A mobile robot keeps its battery and four motor drives inside a tube. One carrier must hold them all and slide in from the tube's end. Two are needed a year.

Datum: centre of the carrier's underside; x along the tube, z up.
- Tube: 214 mm bore, 322 mm long, axis at z = 78.
- The carrier rests on two flat seats at x = ±100, each 118 mm wide. An M5 screw comes up through the middle of each into the battery.
- Battery: 260 × 108 × 140 mm high, 5.8 kg, with its long edges rounded to 6 mm. It must slide out lengthways on its own.
- Drives: 0.33 kg each, 128 mm long, 93 mm high, 27 mm thick. Centres at x = ±83, z = 78; inner faces at y = ±59. Each has four M3 screws, ±54 mm along and ±24 mm up from its centre, reaching 3 mm past the inner face.
- The robot works on 50% slopes.

The battery wants a floor and the drives want two upright faces, so a U-shaped channel serves both. I laser-cut it from 3 mm 5052-H32 and fold it twice, with a 4 mm inside radius that this alloy takes without cracking.

Outside it is 118 mm wide, which puts the walls on the drives' faces. Inside, 112 mm leaves the battery 2 mm on each side to slide, and its 6 mm edges clear the 4 mm bends, so it lies flat on the floor. The walls are 108 mm high, so the upper drive screws at z = 102 still have metal above them. The length of 294 mm ends flush with the drives and stays inside the tube.

The sixteen drive holes are tapped M3 straight into the wall. Three millimetres gives six turns of thread, and the screw tips end flush, clear of the battery. Two 5.5 mm holes in the floor pass the battery's screws, which clamp battery and tray to the seats together. On the slope the battery pulls along the tray with only 5.8 × 9.81 × 0.447 = 25 N.

The part in CadQuery (millimetres):

```python
"""Battery tray."""

import cadquery as cq

CLEARANCE = {2: 2.4, 2.5: 2.9, 3: 3.4, 4: 4.5, 5: 5.5, 6: 6.6, 8: 9.0}
TRAY_L, TRAY_W, TRAY_T, TRAY_FLOOR, TRAY_TOP = 294, 118, 3, -78, 30
SADDLE_X = 100
DRIVE_X = 83
DRIVE_SCREW = (54, 24)


def corners(x, y):
    return [(x, y), (-x, y), (-x, -y), (x, -y)]


BATTERY_SCREWS = [(SADDLE_X, 0), (-SADDLE_X, 0)]
DRIVE_SCREWS = [(side * DRIVE_X + x, y) for side in (1, -1) for x, y in corners(*DRIVE_SCREW)]

channel = (
    cq.Workplane("XY")
    .box(TRAY_L, TRAY_W, TRAY_TOP - TRAY_FLOOR, centered=(True, True, False))
    .edges("|X and <Z")
    .fillet(TRAY_T * 7 / 3)
)
inside = (
    cq.Workplane("XY", origin=(0, 0, TRAY_T))
    .box(TRAY_L, TRAY_W - 2 * TRAY_T, TRAY_TOP - TRAY_FLOOR, centered=(True, True, False))
    .edges("|X and <Z")
    .fillet(TRAY_T * 4 / 3)
)
battery_holes = (
    cq.Workplane("XY")
    .pushPoints(BATTERY_SCREWS)
    .circle(CLEARANCE[5] / 2)
    .extrude(TRAY_T)
)
drive_holes = (
    cq.Workplane("XZ", origin=(0, TRAY_W / 2, -TRAY_FLOOR))
    .pushPoints(DRIVE_SCREWS)
    .circle(3 / 2)
    .extrude(TRAY_W)
)

result = channel.cut(inside).cut(battery_holes).cut(drive_holes)
```
